One retaining piece is to serve two places on a robot's running gear, each under an M6 screw in a shaft's end; with four to a robot, that makes 120 a year. On the drive wheels it holds a hub whose face stands 0.5 mm beyond the end of a 17 mm shaft, with a keyway that reaches 10.8 mm from the axis and large holes that begin 22 mm from it. On the rocker pivots it sits on the end of a 20 mm shaft, which stands 0.6 mm beyond a bush flange 30 mm across, and keeps the rocker on. The side push is up to 250 N, on indoor floors that are mopped.

Both places can share a plain disc if its diameter suits each. At 28 mm it covers the keyway by 3.2 mm, so the key cannot creep out, and stays 8 mm inside the hub's holes. On the pivot it overlaps the 20 mm shaft by 4 mm all round, enough to catch the bush's flange while the 0.6 mm of play remains.

The 250 N push is small: round a 10 mm screw head it shears 3 mm of steel at about 3 MPa. The thickness is there for the screw's clamp on the wheel, where the disc bridges the shaft's recessed end. It does not bear an M6 screw's usual 10 N m: that clamps with about 9 kN, and between the head's 10 mm edge and the hub's chamfered bore, 18 mm across, it bends the disc at about 360 MPa on average across a diameter, and S235, which yields at 235 MPa, gives way through its whole thickness at about 350 MPa. All four screws are therefore tightened to 5 N m by torque wrench, with thread-locker: about 4.5 kN and 180 MPa, half of what dishes the disc, and still 18 times the side push. At the hole's edge the stress is about 2.4 times that average, some 430 MPa if reckoned as elastic, so the steel there yields a little at the first tightening, and the rest of the disc carries the clamp. The assembly instructions must state the 5 N m, since a fitter would otherwise give an M6 screw its 10.

The hole is 6.6 mm, the normal clearance for M6. A flat disc of this size is laser-cut from S235 sheet, tumbled to take off the burr, and zinc-plated against wet floors.

CAD program (CadQuery, mm):

```python
"""End washer."""

import cadquery as cq

WASHER_D = 28
WASHER_T = 3  # bears its M6 screw at 5 N m, not at the usual 10
CLEAR = {3: 3.4, 4: 4.5, 5: 5.5, 6: 6.6, 8: 9, 10: 11}  # clearance holes

bore = CLEAR[6]

result = cq.Workplane("XY").circle(WASHER_D / 2).circle(bore / 2).extrude(WASHER_T)
```
